Design the big pulley for a teaching car's belt drive. The same piece is used on two cross shafts and on the driven axle, all plain 2 mm steel rods, whose bare wire may be up to 0.026 mm under size.

The belt is 1.2 mm square rubber. The partner pulley measures 9.2 mm at mid-belt, and we want at least 2.4 : 1. On the cross shafts it stands in a row with smaller pulleys; taking the first belt's plane as zero, the next two are at 6.5 and 13 mm, and the row should space itself. On the axle, whose centre is 13.5 mm above the floor, piece and belt must clear the floor by 1 mm.

The belt slips at 0.6 N; the pulley must not turn on its rod before that. Children push it along the rod by hand, without tools, and move belts from groove to groove with a finger. Dry indoor use, 200,000 pieces a year.

The floor allows a radius of 12.5 mm to the belt's outside. A 24 mm rim with a groove 1 mm deep puts the belt's middle at 23.2 mm, for 2.52 : 1, and its outside at 12.2 mm, which clears the floor by 1.3.

It is moulded in polypropylene between two slides, because the groove is an undercut. The belt stands 0.2 mm proud of the rim, where a finger can catch it. The rim is 3 mm wide and the hub brings the length to 6.5 mm. The next pulley butts on the hub, so the row spaces itself. The hub side is dished to a 1.7 mm web, near the 1.3 mm under the groove, so it cools evenly.

The bore slides at 2.04 mm, which keeps the pulley square, and grips by a 1.91 mm land only 1.2 mm long. The belt asks for 0.6 x 11.6 = 7 mN m. A 1.94 mm land is 0.06 mm tighter than a full 2 mm rod, and I estimate that it holds 16. But at worst tolerances, with the land 0.032 mm over size and the rod 0.026 under, it is only 0.002 mm tighter than the bare rod and holds 16 x 0.002 / 0.06 = 0.5 mN m, so the pulley would turn on its rod before the belt slips. The 1.91 mm land is at worst 0.032 mm tighter than the rod and holds 16 x 0.032 / 0.06 = 8.5 mN m; at its tightest, 0.122 mm, it slides at about 33 N by the same estimate, still a push by hand.

The model, in build123d:

```python
"""Large pulley. Flat face on z = 0, hub toward +z; the belt's plane is z = 1.5."""

import math
from build123d import *

SLIDE_D, RAMP_L = 2.04, 0.2  # the bore that keeps the pulley square, and its ramp to the land
PRESS_D, PRESS_L = 1.91, 1.2  # the land that grips the rod: at its widest it still holds the thinnest rod against the belt
LEAD_IN = 0.3
DRAFT = 1
LARGE_D = 24
SMALL_D = 10
RIM_W, PULLEY_L, HUB_D = 3, 6.5, 5.5  # in a row, each hub butts on the next pulley
GROOVE_DEPTH, GROOVE_FLOOR_W, GROOVE_MOUTH_W = 1, 1.25, 1.5
WEB_T, RIM_T, ROOT_R = 1.7, 1.3, 0.5


def socket_outline(depth, d, land):
    """The side of the bore, from its mouth on the hub at z = 0: lead-in, sliding bore, and the land, which ends where the far lead-in begins."""
    grip = depth - LEAD_IN - land
    return [(SLIDE_D / 2 + LEAD_IN, 0), (SLIDE_D / 2, LEAD_IN), (SLIDE_D / 2, grip - RAMP_L), (d / 2, grip), (d / 2, depth - LEAD_IN)]


def bore_outline(length):
    """The inner side of a pulley's section, from z = length down to 0: lead-in, sliding bore, the land under the rim, lead-in."""
    return [*[(r, length - z) for r, z in socket_outline(length, PRESS_D, PRESS_L)], (PRESS_D / 2 + LEAD_IN, 0)]


def taper(length, draft=DRAFT):
    return length * math.tan(math.radians(draft))


def rim_outline(d, floor_d, width, mouth):
    """The outer side of a pulley's section, from z = 0 up."""
    mid = width / 2
    return [(d / 2, 0), (d / 2, mid - mouth / 2), (floor_d / 2, mid - GROOVE_FLOOR_W / 2),
            (floor_d / 2, mid + GROOVE_FLOOR_W / 2), (d / 2, mid + mouth / 2), (d / 2, width)]


d = LARGE_D

floor_d = d - 2 * GROOVE_DEPTH
dish_r = floor_d / 2 - RIM_T
dish = [(dish_r, RIM_W), (dish_r - LEAD_IN, WEB_T), (HUB_D / 2, WEB_T)] if d > SMALL_D else [(HUB_D / 2, RIM_W)]
with BuildPart() as wheel:
    with BuildSketch(Plane.XZ) as section:
        Polygon(*rim_outline(d, floor_d, RIM_W, GROOVE_MOUTH_W), *dish,
                (HUB_D / 2 - taper(PULLEY_L), PULLEY_L), *bore_outline(PULLEY_L), align=None)
        fillet([v for v in section.vertices() if any(math.dist((v.X, v.Y), p) < 0.01 for p in dish[-2:])], ROOT_R)
    revolve()

result = wheel.part
```
